Stacked 24 mm high, this sheet forms the toothed core of a motor whose 22 magnets turn round it on a 73 mm inner diameter at up to 8,060 rpm. Measured from the axis, the stack is glued on a 47.95 mm column and located by a 3 mm pin centred at 24 mm radius; it carries 24 coils, one to a tooth, each tooth passing about 0.175 mWb, and a 1.65 mm bundle of wire has to enter every slot after a 0.15 mm insulating coat is on. For 1,200 motors a year, the whole 24 mm is needed each time.

Eleven pole pairs at 8,060 rpm make 1.48 kHz, so eddy currents decide the thickness: 0.2 mm NO20 strip with bonding varnish, 120 to a stack. That is 144,000 a year, which suits a progressive die.

The outside is 72 mm, for a 0.5 mm air gap. Varnish makes up 0.005 mm of each sheet's 0.2 mm, so the stack holds 120 × 0.195 = 23.4 mm of steel. Teeth 4 mm wide run at 0.175 mWb / (4 × 23.4 mm²) = 1.87 T. The yoke takes half of that flux through 2.4 mm, at 1.56 T. Wider teeth would take room from the copper. The slot mouth is 2 mm, which leaves 1.7 mm after coating for the 1.65 mm bundle. The slots' inner corners are rounded by 0.4 mm.

The notch for the pin, 3.1 mm in diameter, sits behind a tooth. There the flux parts to both sides, so the notch costs less than it would behind a slot. The same notch keys the sheets on the stacking mandrel.

The part in CadQuery (millimetres):

```python
"""Stator lamination."""

import math
import cadquery as cq

STATOR_D = 72
CORE_BORE = 48
SHEET_T = 0.2
TEETH, TOOTH_W = 24, 4
SLOT_FLOOR_R, SHOE_R, SLOT_MOUTH, SLOT_CORNER = 26.4, 34.8, 2, 0.4
PIN_NOTCH_D = 3.1


def slot_corners():
    """One slot about the x axis, as (x, y)."""
    half = math.pi / TEETH
    flank, mouth = TOOTH_W / 2, SLOT_MOUTH / 2
    side = [(SLOT_FLOOR_R, SLOT_FLOOR_R * math.tan(half) - flank / math.cos(half)),
            (SHOE_R * math.cos(half) + flank * math.sin(half), SHOE_R * math.sin(half) - flank * math.cos(half)),
            (SHOE_R + 0.3, mouth), (STATOR_D / 2 + 0.6, mouth)]
    return [(x, -y) for x, y in side] + side[::-1]


# the mouth is rounded first, then the corners of the winding space
slot = (
    cq.Workplane("XY")
    .polyline(slot_corners()).close()
    .extrude(SHEET_T)
    .edges("|Z").filter(lambda e: e.Center().x > SHOE_R).fillet(SLOT_CORNER / 2)
    .edges("|Z").filter(lambda e: e.Center().x < SHOE_R).fillet(SLOT_CORNER)
)

slots = (
    cq.Workplane("XY")
    .polarArray(0, 180 / TEETH, 360, TEETH)
    .eachpoint(lambda loc: slot.val().moved(loc))
)

lamination = (
    cq.Workplane("XY")
    .circle(STATOR_D / 2)
    .circle(CORE_BORE / 2)
    .extrude(SHEET_T)
    .cut(slots)
    .faces(">Z").workplane(origin=(0, 0, 0))
    .pushPoints([(CORE_BORE / 2, 0)])
    .hole(PIN_NOTCH_D)
)

result = lamination
```
